- Carries the magnet ring of a frameless motor on its shaft, inside a short sealed drive housing.
- Datum: the shaft's 20 mm collar, against which the hub stops. Positive is toward the gears.
- Shaft seat: 17.05 mm. Key 5 x 5 x 12 with round ends, centred at +8.5 mm, standing 2 mm out of the shaft.
- Magnet ring: 72 mm bore, 29 mm long, to lie from 0 to +29 mm; it is bonded.
- A fixed bearing boss, 42 mm in diameter, reaches back to +19 mm. The wall behind it is at +34.5 mm.
- On the other side a fixed boss ends at -2 mm.
- The stator's bore is 87 mm.
- Peak torque 12 N m, 940 rpm, dry and clean.
- 120 a year.

The magnets need 29 mm of length, but a bearing boss stands in the same space. The hub is therefore a cup: a 17 mm thick web on the shaft, and a rim that reaches over the boss. The pocket is 64 mm wide, 11 mm clear of the boss all round, and its floor stays 2 mm short of it.

The rim is turned to 71.97 mm, which leaves 0.03 mm for the adhesive and keeps the magnets central. A lip, 78 mm wide and 2 mm thick, stops the ring at +29 mm and ends 3.5 mm before the wall.

6061-T6 is light and strong enough at the key: 12 N m / 8.5 mm = 1,412 N on about 7 x 2 mm of flank, or 101 MPa. The 17 mm bore is 0.05 mm smaller than the shaft, which is a heavy press: about 120 MPa on the bore, and some 14 kN to push the hub home dry. The aluminium at the bore then carries about 220 MPa, against a yield of 276 MPa, so the keyway's corners will yield a little. At 100 °C the hub has outgrown the steel by about 0.015 mm, and still grips. The bore should be opened to 17.02 mm: 0.03 mm of press puts about 72 MPa on it and 130 MPa in the aluminium, and the 0.015 mm left at 100 °C still holds some 35 N m by friction alone. The keyway is broached through the web, 2.3 mm deep, so the key has top clearance.

CAD program (FreeCAD, mm):

```python
"""Rotor hub."""

import FreeCAD as App
import Part
from FreeCAD import Vector

CLOSE = 0.03
STACK = 25
MAGNET_BORE = 72
MAGNET_L = STACK + 4
ROTOR_SEAT_D = 17
ROTOR_WEB = 17
ROTOR_POCKET_D = 64
ROTOR_RIM = (78, 2)
ROTOR_KEY = (5, 12, 3, 2.3)  # DIN 6885: width, length, depth in the shaft and in the hub


def stepped(*steps, edge=0.5, bore=False):
    """The (radius, z) line of a turned surface from its (diameter, length) steps, with a lead-in on every edge."""
    way, line, z = -1 if bore else 1, [], 0
    for k, (d, length) in enumerate(steps):
        for near, end, inward in ((k - 1, z, 1), (k + 1, z + length, -1)):
            proud = way * (d - steps[near][0]) / 2 if 0 <= near < len(steps) else 4 * edge
            lead = round(min(edge, proud / 4, length / 4), 1) if proud > 1 else 0
            corner = [(d / 2 - way * lead, end), (d / 2, end + inward * lead)] if lead else [(d / 2, end)]
            line += corner[::inward]
        z += length
    return line


def half_section(outside, inside):
    points = [Vector(r, 0, z) for r, z in outside + inside[::-1]]
    return Part.Face(Part.makePolygon(points + points[:1]))


def keyway(key, bore, length):
    return Part.makeBox(bore / 2 + key[3], key[0], length, Vector(0, -key[0] / 2, 0))


ROTOR_HUB = (stepped((MAGNET_BORE - CLOSE, MAGNET_L), ROTOR_RIM), stepped((ROTOR_SEAT_D, ROTOR_WEB), (ROTOR_POCKET_D, MAGNET_L + ROTOR_RIM[1] - ROTOR_WEB), bore=True))

hub = half_section(*ROTOR_HUB).revolve(Vector(0, 0, 0), Vector(0, 0, 1), 360)
hub = hub.cut(keyway(ROTOR_KEY, ROTOR_SEAT_D, ROTOR_WEB))

result = hub
Part.show(result)
```
